This plate closes the back of a lit acrylic sign and hangs it on two steel brackets above a vending machine's door. Sun through a glass roof may warm it by 40 K.

Datum: machine centre line, door top; x/z/corner radius in mm.
- Sign outline: 481/6/35, 481/262/35, 58/266, 40/316/35, -15/331/30, -45/322, -58/366/18, -100/356, -152/348, -180/368/20, -206/350, -232/400/15, -284/394/12, -298/374, -354/374/10, -366/348, -420/374/100, -486/388/14, -512/294/14, -442/276, -446/256, -486/280/14, -520/248/10, -512/224, -562/248/45, -618/198/45, -574/130, -584/98/12, -516/58, -530/2/14, -420/32, -400/6.
- Front, about 5 kg: M4 at -350/13, 0/13, 380/13, 473/130, 260/256, -92/339, -330/360, -470/252, -480/39.
- Brackets, 80 wide at x = -250 and 258: M4 at ±25, z = 70 and 180; inner bend up to z = 10.
- Lamp lead at -150/80.
- 1,200 a year.

The plate is 5 mm opal acrylic, cut by laser from cast sheet. The front it is screwed to is acrylic too, so both grow alike and nine plain 4.5 mm holes are enough there.

The steel brackets do not grow as much. Between the outermost bracket screws, 558 mm apart, acrylic gains about 58 x 10⁻⁶ x 558 x 40 = 1.3 mm on steel, or 0.65 mm at each end. The eight bracket holes are therefore 5.5 mm for M4, which gives 0.75 mm all round.

At each bracket the lower edge is notched 84 mm wide, up to z = 11. Without the notch the plate would ride on the inside of the bend and stand off the bracket. It clears by 1 mm above and 2 mm at each side.

A 10 mm hole passes the lamp lead. Eight screws share the 5 kg front and the plate itself.

CAD program (build123d, mm):

```python
"""Header back, drawn flat: X is the brief's x and Y its z; Z runs to the front from the face that lies on the brackets."""

from build123d import *

CUT = Mode.SUBTRACT
CLEAR = {3: 3.4, 4: 4.5, 5: 5.5, 6: 6.6, 8: 9}


def grid(a, b, x=0, y=0):
    """The four corners of an a x b pattern about x, y."""
    return [(x + i * a / 2, y + j * b / 2) for i, j in ((-1, -1), (1, -1), (1, 1), (-1, 1))]


HEIGHT = 1940
FACE_H = 1860
EDGE_W = 8
MID_Z = HEIGHT - FACE_H / 2
DOOR_H = 1800
DOOR_X = EDGE_W / 2
HEADER_LEAD_X = -150
LEAD_HOLE = 10
HEADER_SKIN = 5
HEADER = [(481, 1916, 35), (481, 2172, 35), (58, 2176), (40, 2226, 35), (-15, 2241, 30), (-45, 2232), (-58, 2276, 18), (-100, 2266),
          (-152, 2258), (-180, 2278, 20), (-206, 2260), (-232, 2310, 15), (-284, 2304, 12), (-298, 2284), (-354, 2284, 10), (-366, 2258),
          (-420, 2284, 100), (-486, 2298, 14), (-512, 2204, 14), (-442, 2186), (-446, 2166), (-486, 2190, 14), (-520, 2158, 10), (-512, 2134),
          (-562, 2158, 45), (-618, 2108, 45), (-574, 2040), (-584, 2008, 12), (-516, 1968), (-530, 1912, 14), (-420, 1942), (-400, 1916)]
HEADER_BRACKET_X = 254
BRACKET_W = 80
BRACKET_T = 5
BRACKET_SPAN = 50
BRACKET_ROWS = (70, 180)
HEADER_SCREWS = [(-350, 1923), (0, 1923), (380, 1923), (473, 2040), (260, 2166), (-92, 2249), (-330, 2270), (-470, 2162), (-480, 1949)]  # from behind
HEADER_LEAD_Z = 1990


def outline(corners):
    """A sketch through corners (x, y), or (x, y, radius) where they are round."""
    with BuildSketch() as sketch:
        Polygon(*(c[:2] for c in corners), align=None)
        for x, y, radius in (c for c in corners if len(c) == 3):
            fillet(sketch.vertices().sort_by_distance((x, y, 0))[0], radius)
    return sketch.sketch


def holes(plane, points, d, depth):
    """Holes that go down from the plane."""
    with BuildSketch(plane) as circles:
        with Locations(*points):
            Circle(d / 2)
    extrude(circles.sketch, amount=-depth, mode=CUT)


def moved(corners, x, z):
    return [(c[0] - x, c[1] - z, *c[2:]) for c in corners]


HEADER_Z = MID_Z + DOOR_H / 2
BRACKET_X, FOOT_SCREWS = [DOOR_X + s * HEADER_BRACKET_X for s in (-1, 1)], grid(BRACKET_SPAN, 0)[:2]
HEADER_HOLES, FRAME_HOLES = [(x + u, z) for x in BRACKET_X for u, _ in FOOT_SCREWS for z in BRACKET_ROWS], moved(HEADER_SCREWS, 0, HEADER_Z)


def sign(corners):
    return outline(moved(corners, 0, HEADER_Z))


with BuildPart() as back:
    with BuildSketch():
        add(sign(HEADER))
        with Locations(*((x, 0) for x in BRACKET_X)):
            RectangleRounded(BRACKET_W + 4, 4 * BRACKET_T + 2, 2, mode=CUT)  # clears the bracket's bend
    extrude(amount=HEADER_SKIN)
    holes(Plane.XY.offset(HEADER_SKIN), HEADER_HOLES, CLEAR[5], HEADER_SKIN)  # room to swell in the sun
    holes(Plane.XY.offset(HEADER_SKIN), FRAME_HOLES, CLEAR[4], HEADER_SKIN)
    holes(Plane.XY.offset(HEADER_SKIN), [(HEADER_LEAD_X, HEADER_LEAD_Z - HEADER_Z)], LEAD_HOLE, HEADER_SKIN)

result = back.part
```
